This outer shell of a sealed car connector is what the hand holds while a header wall, 13.1 x 8.3 mm outside, slides in round an inner housing. Measured back from the housing's front face and up from its axis, the housing's tail is 10.2 x 5 mm, ends 21.8 mm back and has a lug on each flank, 0.35 mm proud, 1.6 mm high, 18.8 to 19.9 mm back; its latch, 6.6 mm wide with its underside 4.45 mm up, rocks 9 degrees about a line 19.6 mm back; a wire seal in its 8 x 3.1 mm rear pocket, centred 0.2 mm up, ends 20.4 mm back and needs 0.8 mm to grow; a lock head of 1.9 x 5.3 mm crosses one side 9.5 mm back; and the CPA, a slide that blocks the latch, needs a post under its 1.8 mm wide heel, which when closed lies 21.9 to 23.9 mm back and 4.5 mm up. Four wires leave at 1.8 mm pitch, their keyed terminals go in from behind and need ways 1.05 mm wide, from 0.55 mm under the axis to 1.15 mm over it, a pull reaches 110 N, service is -40 to 125 °C, and 2,000,000 are needed a year.

The shell must guide, retain and stay thin, so it is injection moulded in PA6 with 30% glass, with mostly 0.8 mm walls. The skirt is 15.1 x 10.5 mm: the header, 0.2 to 0.3 mm of clearance at the mouth, and the walls.

The tail enters from the front and seats on the rear wall. Windows 2.4 mm high take the lugs. The walls there are 0.7 mm thick and slit free, because they must spring 0.27 mm; the slits have round ends and the windows round corners, against cracks. At 110 N the lugs bear 110 / (2 x 1.6 x 0.27) = 127 MPa, which needs a test. Between its 0.3 mm corner rounds a window's front edge is flat for 1.8 mm, which takes the full 1.6 mm of lugs that can sit 0.08 mm high or low. A window 1.9 mm high would be flat for only 1.3 mm, and the lugs would land on their corners, 0.04 mm short of the edge.

A boss reaches 0.6 mm into the pocket and stops 0.8 mm behind the wire seal. Two ledges peak 19.6 mm back, 0.05 mm under the latch, and slope away behind to stop it at 9 degrees. The lock's window has a raised rim, which guards the head from knocks. Ribbed grips on both sides help the fingers.

The part in CadQuery (millimetres):

```python
"""Shield. Skirt and hood in front, barrel and collared wire guide behind."""

import cadquery as cq
from math import atan2, cos, degrees, radians, tan

WAYS, PITCH = 4, 1.8
WALL = 0.8
DRAFT = 0.5
PLAY = 0.1
EDGE = 0.2
FAR = 12  # clear of every piece
SKIRT, SKIRT_X = (15.1, 10.5, 4), (-5.75, -17.7)  # takes the header's 13.1 x 8.3 wall
MOUTH_LEAD, PRY_R, PRY_DEEP, PRY_ANGLE = (0.3, 0.15), 1.2, 0.4, 25
GUIDE, GUIDE_Y, GUIDE_Z, GUIDE_LEAN = (1, 0.6, 0.1), 5.6, 3.5, 50  # four ribs that guide the corners of the header's wall
HOOD, HOOD_END, HOOD_BLEND = (8.7, 8.6, 1.15), -18.1, (0.25, 0.4)
SCOOP_X, SCOOP_W, SCOOP_R = (-16, -14.7), 6.2, (0.5, 4.5)
LOW_WALL_TOP, LOW_WALL_R = 5.25, (1, 1.4)
BARREL, BACK = (11.8, 6.9, 2.2), -22.6
CHIN_END, CHIN_Z, CHIN_R = -20.4, (-0.7, -1.8), (0.5, 0.8)
CHIN_ROOM_Z = (-1, -2.1)  # slopes over the header's lower lip
SLIT, SLIT_TOP, RELIEF_Y = 0.8, -1.3, 4.6  # free the barrel's sides, which spring over the lugs
ANVIL_X, ANVIL_W, ANVIL_TOP = (-22.4, -24.3), 1.8, 4.45  # carries the closed CPA's heel; its beak holds the latch's tail down
ROCKER_Z, DECK = (4.3, 4.4), 1.9  # front and crest of the two ledges that the latch rocks on; the back wall between them
KEEL_W, KEEL_Z, LEDGE_X, LEDGE_Z = 6.6, -4.4, -21.6, -5.1
NECK, COLLAR, COLLAR_X = (8.1, 3.3, 0.9), (9.1, 4.3, 1.4), (-24.7, -26.8)
FLARE_L, FLARE_RIB = (1.4, 0.8), 0.4
WINDOW_X, WINDOW_H, WINDOW_R = (-10.6, -8.35), 5.7, 0.6
LOBE_X, LOBE_Z, LOBE_R = -7.15, (1.05, 2.8), 0.3  # lets the lock's finger through
RIM_W, RIM_HIGH, LOBE_RIM = 0.8, 0.45, 3 / 4
RELEASE_X, RELEASE_Z, RELEASE_R = (-10.1, -8.5), (0.7, 2.3), 0.3  # for the 0.8 square release pin
GRIP_X, GRIP_R, RIBS, RIB_PITCH, RIB_W, RIB_HIGH = -15.1, (2.25, 2.35), 7, 0.65, 0.4, 0.2
NOTCH_W, NOTCH_END, NOTCH_R = 3, -8.2, 0.5
NOSE = (10.6, 5.9, 1.7)
CAVITY_W, CAVITY_Z = 1.05, (-0.55, 1.15)  # for the 0.50 terminal's box; polished pins, drafted in height
KEY_Y, KEY_Z = -0.25, 0.85  # a step beside the terminal's top ridge refuses a turned terminal
WIRE_WAY = 1.5
WIRE_Z = 0.2
TAIL = (10.2, 5, 1.5)
POCKET = (8, 3.1, 1)
POCKET_X = -17.8
LUG_X = (-19.9, -18.8)
LUG_H = 1.6
LATCH_X = (-9.95, -23.1)
LATCH_Z = (4.45, 7.35)
WEB_X, WEB_Z, WEB_W, WEB_T = (-17.5, -21.7), 2.95, 5.5, (0.75, 0.85)  # the leaf spring that carries the latch, from its foot to its head
TIE_TOP = 3.75
ROCK = 9
GROMMET_L = 2.6
GROMMET_ROOM = 0.8  # the wires stretch the grommet toward the shield's boss
ROW = [(i - (WAYS - 1) / 2) * PITCH for i in range(WAYS)]
AXIS_Z, TAIL_END, ACROSS = SKIRT[1] / 2, BACK + WALL, (-FAR, FAR)
PIVOT_X, PIVOT_Z = sum(WEB_X) / 2, WEB_Z + sum(WEB_T) / 4
STOP_Z = PIVOT_Z + (LATCH_Z[0] - PIVOT_Z) / cos(radians(ROCK)) - (PIVOT_X - BACK) * tan(radians(ROCK))  # the rockers' rear ends
GROMMET_X = POCKET_X - GROMMET_L


def both(width, middle=0):
    return middle - width / 2, middle + width / 2


def grown(size, by):
    """A pair or an oval, larger all round."""
    if len(size) == 2:
        return min(size) - by, max(size) + by
    return size[0] + 2 * by, size[1] + 2 * by, size[2] + by


def box(x, y, z):
    return cq.Workplane(origin=(min(x), min(y), min(z))).box(*(abs(b - a) for a, b in (x, y, z)), centered=False)


def corners(u, v, radius):
    return [(u[0], v[0], radius), (u[1], v[0], radius), (u[1], v[1], radius), (u[0], v[1], radius)]


def outline(points):
    """A polygon; a point's third number is its radius."""
    sketch = cq.Sketch().face(cq.Wire.makePolygon([cq.Vector(*p[:2]) for p in points], close=True))
    for u, v, radius in (p for p in points if len(p) == 3):
        sketch = sketch.vertices(cq.selectors.NearestToPointSelector((u, v, 0))).fillet(radius).reset()
    return sketch


def slab(axis, span, points):
    """An outline on the other two axes, extruded over span."""
    plane, origin = {
        "X": ("YZ", (min(span), 0, 0)),
        "Y": ("XZ", (0, max(span), 0)),
        "Z": ("XY", (0, 0, min(span))),
    }[axis]
    return cq.Workplane(plane, origin=origin).placeSketch(outline(points)).extrude(max(span) - min(span))


def oval(size, x, y=0, z=0, draft=0):
    """A rounded rectangle extruded from x[0] to x[1], narrowing by the draft."""
    way = 1 if x[1] > x[0] else -1
    width, height, radius = size
    profile = cq.Sketch().rect(width, height).vertices().fillet(radius).reset()
    plane = cq.Plane((x[0], y, z), xDir=(0, way, 0), normal=(way, 0, 0))
    return cq.Workplane(plane).placeSketch(profile).extrude(abs(x[1] - x[0]), taper=draft)


def pair(solid):
    """A feature and its twin on the other side."""
    return solid.mirror("XZ", union=True)


def sharp(part, x=(-3 * FAR, FAR), y=ACROSS, z=ACROSS):
    """The sharp edges that lie within these pairs."""
    faces = part.val().Faces()
    zone = [grown(span, 0.01) for span in (x, y, z)]

    def is_within(edge):
        points = [edge.positionAt(t).toTuple() for t in (0, 0.5, 1)]
        return all(low <= at <= high for point in points for at, (low, high) in zip(point, zone))

    def is_sharp(edge):
        middle = edge.positionAt(0.5)
        normals = [face.normalAt(middle) for face in faces if any(edge.isSame(other) for other in face.Edges())]
        return normals[0].getAngle(normals[-1]) > radians(5)

    return part.edges().filter(lambda edge: is_within(edge) and is_sharp(edge))


def funnel(size, x, lead, z=0):
    """The lead-in (long, deep) to an oval hole whose mouth is at x; long is negative if the hole runs rearward."""
    long, deep = lead
    return oval(grown(size, deep), (x, x + 1.2 * long), z=z, draft=degrees(atan2(deep, abs(long))))


def terminal_way(x, y):
    """A keyed way for the terminal's box, narrowing from x[0] to x[1], with a round way for its wire."""
    slack = (x[1] - x[0]) * tan(radians(DRAFT))
    sections = []
    for at, higher in ((x[0], slack), (x[1], 0)):
        (near, far), (low, high), key = both(CAVITY_W, y), grown(CAVITY_Z, higher), (y + KEY_Y, KEY_Z + higher)
        section = outline([(near, low, PLAY), (far, low, PLAY), (far, high), (key[0], high), key, (near, key[1])])
        sections.append(section.moved(cq.Location((0, 0, at))))
    way = cq.Workplane("YZ").placeSketch(*sections).loft(ruled=True)
    wire = cq.Workplane(cq.Plane((x[1], y, WIRE_Z), normal=(-1, 0, 0))).circle(WIRE_WAY / 2).extrude(x[1] - x[0])
    return way.union(wire)


def anvil():
    """A post behind the back wall, with a beak over the latch's tail."""
    (tip, end), post, under = ANVIL_X, LATCH_X[1] - PLAY, TIE_TOP + PLAY
    return slab("Y", both(ANVIL_W), [(BACK, 0), (BACK, DECK), (post, DECK, EDGE), (post, under, PLAY), (tip - EDGE, under), (tip, under + EDGE),
                                     (tip, ANVIL_TOP), (end, ANVIL_TOP, EDGE), (COLLAR_X[0], COLLAR[1] / 2 - EDGE), (COLLAR_X[0], 0)])


def shield_room():
    """What the shield leaves free for header, housing and latch."""
    front, floor, chin = SKIRT_X[0], SKIRT_X[1] + WALL, CHIN_END + WALL
    bore, arch, seat = grown(SKIRT, -WALL), (HOOD[0] - 2 * WALL, HOOD[1] - WALL, HOOD[2] - WALL), grown(TAIL, PLAY)
    rocker = [(floor, 0), (floor, ROCKER_Z[0], 2 * EDGE), (PIVOT_X, ROCKER_Z[1]), (BACK, STOP_Z), (BACK, 0)]
    gap = (
        oval(grown(BARREL, SLIT), (floor, CHIN_END - EDGE))
        .cut(box((floor, BACK), both(KEEL_W), ACROSS))
        .cut(box((floor, BACK), ACROSS, (0, FAR)))
    )
    relief = (  # round the barrel's sides
        oval(bore, (front, chin), draft=DRAFT)
        .intersect(box((floor, BACK), ACROSS, ACROSS))
        .cut(slab("X", (floor, BACK), corners(both(2 * RELIEF_Y), (0, FAR), EDGE)))
        .union(gap)
        .cut(oval(BARREL, (floor, BACK)))
    )
    relief = (
        sharp(relief, y=both(2 * RELIEF_Y), z=(0, FAR))
        .filter(lambda edge: abs(edge.tangentAt(0.5).x) > 0.9)
        .fillet(1.5 * EDGE)
    )
    channel = (
        oval(arch, (front, BACK), z=arch[1] / 2, draft=DRAFT)
        .cut(slab("Y", ACROSS, rocker))
        .union(slab("X", (floor, BACK), corners(both(WEB_W + EDGE), (DECK, LATCH_Z[1]), 3 * EDGE)))
    )
    rib = (  # ribs that guide the header's wall
        slab("X", (floor, front - MOUTH_LEAD[0] - PLAY), corners((0, GUIDE[0]), both(GUIDE[1]), GUIDE[2]))
        .rotate((0, 0, 0), (1, 0, 0), GUIDE_LEAN)
        .translate((0, GUIDE_Y, GUIDE_Z))
    )
    pry = (  # room for a screwdriver
        cq.Workplane(cq.Plane((front, PRY_R - PRY_DEEP - bore[0] / 2, 0), normal=(-1, 0, 0)))
        .circle(PRY_R)
        .extrude(PRY_R, taper=PRY_ANGLE)
    )
    return (
        oval(bore, (front, chin), draft=DRAFT)
        .cut(slab("Y", ACROSS, [(floor, FAR), (floor, CHIN_ROOM_Z[0]), (chin, CHIN_ROOM_Z[1]), (chin, FAR)]))
        .union(oval(seat, (floor + PLAY, TAIL_END), draft=DRAFT))
        .union(funnel(seat, floor, (-2 * EDGE, EDGE)))
        .union(relief)
        .union(channel)
        .union(pair(slab("X", (floor, BACK), corners(both(SLIT, (KEEL_W + SLIT) / 2), (-BARREL[1] / 2 - SLIT, SLIT_TOP), SLIT / 2.1))))
        .cut(pair(rib).mirror("XY", union=True))
        .union(funnel(bore, front, (-MOUTH_LEAD[0], MOUTH_LEAD[1])))
        .union(funnel(arch, front, (-MOUTH_LEAD[0], MOUTH_LEAD[1]), arch[1] / 2))
        .union(pry)
    )


def wire_entries():
    """Four keyed entries, whose roofs flare in pairs; the keys begin where the flares end."""
    rear, front, low, top = COLLAR_X[1], POCKET_X - GROMMET_ROOM, KEY_Z, COLLAR[1] / 2 + PLAY
    entries = pair(slab("Y", (FLARE_RIB / 2, ROW[-1] + WIRE_WAY / 2), [(rear, low), (rear + FLARE_L[0], low), (rear + FLARE_L[1], top), (rear, top)]))
    for y in ROW:
        entries = entries.union(terminal_way((rear, front), y))
    return entries


def lock_window(by):
    """The window round the lock's head, with a lobe for its finger."""
    span = (-NOSE[0] / 2 - FAR, -NOSE[0] / 2)
    window = slab("Y", span, corners(grown(WINDOW_X, by), grown(both(WINDOW_H), by), WINDOW_R + by))
    lobe = slab("Y", span, corners(grown((sum(WINDOW_X) / 2, LOBE_X), by * LOBE_RIM), grown(LOBE_Z, by * LOBE_RIM), LOBE_R + by * LOBE_RIM))
    return window.union(lobe)


(front, step), (corner, apex) = SKIRT_X, SCOOP_X

skirt = oval(SKIRT, (front, BACK), draft=DRAFT).intersect(
    slab("Y", ACROSS, [(0, FAR), (step, FAR), (step, CHIN_Z[0], CHIN_R[0]), (CHIN_END, CHIN_Z[1], CHIN_R[1]), (CHIN_END, -FAR), (0, -FAR)])
)
skirt = sharp(skirt, x=(step, BACK)).fillet(EDGE)

hood = (
    oval(HOOD, (front, BACK), z=HOOD[1] / 2, draft=DRAFT)
    .intersect(slab("Y", ACROSS, [(0, FAR), (HOOD_END, FAR), (HOOD_END, LOW_WALL_TOP, LOW_WALL_R[0]), (BACK, LOW_WALL_TOP, LOW_WALL_R[1]), (BACK, -FAR), (0, -FAR)]))
    .union(oval(BARREL, (step + WALL, BACK)))
)
hood = sharp(hood, z=both(EDGE, BARREL[1] / 2)).sort(lambda edge: edge.Length())[-2:].fillet(HOOD_BLEND[1])
hood = sharp(hood, x=(HOOD_END, BACK)).fillet(EDGE)

rim = lock_window(RIM_W).intersect(oval(grown(SKIRT, RIM_HIGH), SKIRT_X)).cut(lock_window(0))
rim = sharp(rim, y=(-FAR, -NOSE[0] / 2 - PLAY)).fillet(EDGE)

ribs = cq.Sketch().ellipse(*GRIP_R).rarray(RIB_PITCH, 1, RIBS, 1).rect(RIB_W, FAR, mode="i").reset()
grips = (
    cq.Workplane("XZ", origin=(GRIP_X, FAR, 0))
    .placeSketch(ribs)
    .extrude(2 * FAR)
    .intersect(oval(grown(SKIRT, RIB_HIGH), SKIRT_X, draft=DRAFT))
)

guide = sharp(oval(COLLAR, COLLAR_X)).fillet(EDGE).union(oval(NECK, (BACK, COLLAR_X[0])))

shield = skirt.union(hood)
shield = sharp(shield, z=both(2 * EDGE, AXIS_Z - PLAY)).sort(lambda edge: edge.Length())[-2:].fillet(HOOD_BLEND[0])
shield = sharp(shield, x=(front, front)).fillet(EDGE)
half = SCOOP_W / 2
shield = (
    shield.union(box((step, BACK), both(KEEL_W), (LEDGE_Z, CHIN_ROOM_Z[1])))
    .cut(slab("Y", ACROSS, [(step, -FAR), (step, -AXIS_Z), (LEDGE_X, KEEL_Z, 2 * EDGE), (LEDGE_X, -FAR)]))
    .cut(lock_window(EDGE))
    .union(guide)
    .union(rim)
    .union(grips)
    .cut(shield_room())
    .union(anvil())
    .union(oval(grown(POCKET, -PLAY / 2), (TAIL_END, GROMMET_X - GROMMET_ROOM), z=WIRE_Z, draft=10 * DRAFT))  # the boss keeps the grommet in
    .cut(wire_entries())
    .cut(slab("Z", (HOOD[1] - HOOD[2], FAR), [(BACK, -half), (corner, -half, SCOOP_R[0]), (apex, 0, SCOOP_R[1]), (corner, half, SCOOP_R[0]), (BACK, half)]))
    .cut(slab("Z", (-FAR, 0), corners((NOTCH_END, 0), both(NOTCH_W), NOTCH_R)))
    .cut(slab("Y", (0, FAR), corners(RELEASE_X, RELEASE_Z, RELEASE_R)))
    .cut(slab("Y", ACROSS, corners(grown(LUG_X, PLAY), both(LUG_H + 2 * PLAY + 3 * EDGE), 1.5 * EDGE)))  # the lugs bear on the flat between the rounds
)

result = shield
```
